Each folding arm of our survey drone is held up by a sliding cross pin, and I'd like you to design that pin. Take the hinge's centre plane as datum. The arm's two ears lie 4.1 to 6.85 mm either side of it and push up against the pin. Outside them, the fork's cheeks run from 7 to 12.5 mm and guide the pin in slots 4.1 mm high, with 6 mm of travel. At the centre an acetal plunger with a 3.95 mm cross hole has to grip the pin and push it home. A finger knob with an M3 thread goes on each end and must not clamp the cheeks.

The arm's weight puts 65 N on the pin, or 200 N in a hard landing. It slides under that load every time the arm is folded, outdoors. We need 900 a year.

The pin slides under load between aluminium faces, so it has to resist wear and rust. I choose 420 stainless, turned and threaded, then hardened, tempered and ground.

A 4 mm diameter leaves 0.1 mm in the slots and a 0.05 mm press in the plunger. At 200 N each ear puts 100 N on the pin, about 4.3 mm from the middle of its cheek: 430 N mm / 6.3 mm³ = 68 MPa, which is low for this steel.

The pin's body ends 12.8 mm either side of centre. The knobs seat on those shoulders and stay 0.3 mm off the cheeks. A short taper to 3.8 mm starts the pin in the plunger's hole. The M3 studs reach 18.3 mm, and a 2.3 mm relief at the root of each lets the knob screw right down to its shoulder. Both ends are alike, so the pin cannot go in the wrong way round.

The part in FreeCAD (millimetres):

```python
"""Latch pin."""

import FreeCAD as App
import Part
from FreeCAD import Vector

EDGE = 0.3
BASE_W = 25
LATCH_D = 4
LATCH_HALF, LATCH_STUD, LATCH_RELIEF = BASE_W / 2 + 0.3, 5.5, (2.3, 1.2)


def half_section(points):
    """A closed outline of (radius, height), to revolve about z."""
    outline = [Vector(r, 0, z) for r, z in points]
    return Part.Face(Part.makePolygon(outline + outline[:1]))


end, neck = LATCH_HALF + LATCH_STUD, LATCH_HALF + LATCH_RELIEF[1]
half = [(LATCH_D / 2, LATCH_HALF - EDGE), (LATCH_D / 2 - 0.1, LATCH_HALF), (LATCH_RELIEF[0] / 2, LATCH_HALF), (LATCH_RELIEF[0] / 2, neck),
        (1.5, neck), (1.5, end - EDGE), (1.5 - EDGE, end), (0, end)]
pin = half_section([(r, -z) for r, z in reversed(half)] + half).revolve(Vector(0, 0, 0), Vector(0, 0, 1), 360)

result = pin
Part.show(result)
```
